- Corner post between the cabinet floor and the deck frame of a mobile robot. One piece should serve all four corners.
- Datum: centre of its foot; x points out to the side cover, y along the robot.
- Height: 437 mm, flush with a 60 x 40 mm cross beam that is welded to its inner side at the top. A 60 x 30 mm one is welded to the same side at the foot.
- Two side covers meet in a seam at y = 0. Their inner face is at x = 16.5. Each is held by M6 screws 17 mm from the seam, at heights of 119 and 410 mm.
- A control plate is held by M6 screws at x = 0, at heights of 89 and 349 mm, on the side that faces the robot's nearer end.
- Load: about 350 N down.
- Covers and plate come off for service, from outside only.
- 480 a year.

Nobody can reach behind these screws, so they need threads that are fixed in the post. Box section with M6 rivet nuts gives them, and 350 N over its 491 mm² is under 1 MPa. The screws decide the size.

The nuts have 13 mm heads at y = ±17, so the flat face must reach 23.5 mm from the middle. A 60 mm tube with 4 mm corners is flat to 26 mm. A 50 mm tube would be flat only to 21 mm. Its 30 mm depth puts the face at x = 15, and the nuts' 1.5 mm heads fill the gap to the cover. The 3 mm wall is the most that these nuts grip.

The plate's holes are drawn in both end faces, so one drawing serves every corner. They are at other heights than the cover's holes because the nuts, 14 mm long, would meet inside. The tube is sawn from S235 stock, and the 9 mm holes are drilled in the welded frame, where they come true to each other. There each post needs the plate's holes only on the side that faces the robot's nearer end, so the two on the other side can be left out.

The part in CadQuery (millimetres):

```python
"""Post."""

import cadquery as cq

SIDES = (1, -1)
RIVET_NUT_HOLE = 9
BAND_Z = 206
DECK_Z = 658
SEAM_SCREW = 17
UPPER_SCREW_Z = (330, 621)
MID_T = 5
MID_TOP = BAND_Z + MID_T
POST_W, POST_D, POST_WALL = 30, 60, 3
DECK_PAD_T = 10  # faced and tapped in the welded frame
FRAME_TOP = DECK_Z - DECK_PAD_T
BOARD_PLATE_Z, BOARD_PLATE_SCREW = 430, 130

COVER_NUTS = [(s * SEAM_SCREW, z - MID_TOP) for s in SIDES for z in UPPER_SCREW_Z]
PLATE_NUTS = [(0, BOARD_PLATE_Z + b * BOARD_PLATE_SCREW - MID_TOP) for b in SIDES]


def rounded_bar(w, h, r, length):
    return cq.Workplane("XY").rect(w, h).extrude(length).edges("|Z").fillet(r)


length = FRAME_TOP - MID_TOP
bore = rounded_bar(POST_W - 2 * POST_WALL, POST_D - 2 * POST_WALL, 1, length)
cover_holes = (
    cq.Workplane("YZ", origin=(POST_W / 2, 0, 0))
    .pushPoints(COVER_NUTS)
    .circle(RIVET_NUT_HOLE / 2)
    .extrude(-POST_WALL)
)
plate_holes = (
    cq.Workplane("XZ")
    .pushPoints(PLATE_NUTS)
    .circle(RIVET_NUT_HOLE / 2)
    .extrude(POST_D / 2, both=True)
)

post = (
    rounded_bar(POST_W, POST_D, POST_WALL + 1, length)
    .cut(bore)
    .cut(cover_holes)
    .cut(plate_holes)
)

result = post
```
